We need the floor of a small robot arm's rotating turret, 400 a year. Take the vertical turning axis as datum, with x the way the arm points. Underneath sits a servo's disc horn, 20 mm across, with four M3 threads on a 14 mm circle, two of them on x. Its M3 centre screw has a 5.5 mm head and is driven from above once everything is assembled.

Two upright plates stand on top, each 60 mm wide and 3 ± 0.15 mm thick, with their middles at y = ±47.5. Each has two 10 mm tabs at x = ±17 and is pulled down by an M3 screw at x = 0. The arm's weight tilts the uprights about y with 0.33 N·m in all, and 2.16 N·m if the arm is driven into an obstacle.

Everything here is a hole pattern in one plane, so the floor is laser-cut from 3 mm acrylic. It is 60 mm deep to match the uprights and 106 mm wide, which leaves 3.85 mm of sheet outside the tab slots.

The slots are 10.3 × 3.3 mm, so the thickest sheet, 3.15 mm, still enters. The four horn holes are 3.1 mm and locate their screws closely; a 6.2 mm hole in the middle passes the centre screw's head.

Each half of the floor is twisted by half the tilting moment: 165 / (60 × 3² / 3) = 0.9 MPa in work and 6 MPa in a crash. Strength is ample, but stiffness is the price of thin sheet: the twist may reach about 0.6°, which has to be calibrated out. Four more 3.4 mm holes lie on a 37 × 33 mm pattern.

CAD program (build123d, mm):

```python
"""Turret floor."""

from build123d import *

T = 3  # black acrylic sheet, for the floor and the uprights (cheeks) alike
PLAY = 0.3  # of a cheek's tab in its slot; the acrylic is bought to 3 +-0.15
M3_HOLE = 3.4
CLOSE_HOLE = 3.1  # locates an M3 screw in the horn
HORN_PCD = 14
HORN_FACE = 18
CENTRE_HOLE = 6.2  # passes the horn's centre screw
UPPER_GAP = 50
CORNER_R = 3.5
TURRET_D = 60
FLOOR_W = 106
CHEEK_Y = UPPER_GAP / 2 + T + HORN_FACE  # inner face
CHEEK_TAB, CHEEK_TAB_PITCH = 10, 34
SPARE_PITCH = (37, 33)


def horn_holes():
    """The disc horn's four screw holes and the way to its centre screw."""
    with BuildSketch(mode=Mode.PRIVATE) as holes:
        Circle(CENTRE_HOLE / 2)
        with PolarLocations(HORN_PCD / 2, 4):
            Circle(CLOSE_HOLE / 2)
    return holes.sketch


with BuildPart() as floor:
    with BuildSketch():
        RectangleRounded(TURRET_D, FLOOR_W, CORNER_R)
        add(horn_holes(), mode=Mode.SUBTRACT)
        with GridLocations(*SPARE_PITCH, 2, 2):
            Circle(M3_HOLE / 2, mode=Mode.SUBTRACT)
        with GridLocations(0, 2 * CHEEK_Y + T, 1, 2):  # each cheek's screw and tabs
            Circle(M3_HOLE / 2, mode=Mode.SUBTRACT)
            with GridLocations(CHEEK_TAB_PITCH, 0, 2, 1):
                Rectangle(CHEEK_TAB + PLAY, T + PLAY, mode=Mode.SUBTRACT)
    extrude(amount=T)

result = floor.part
```
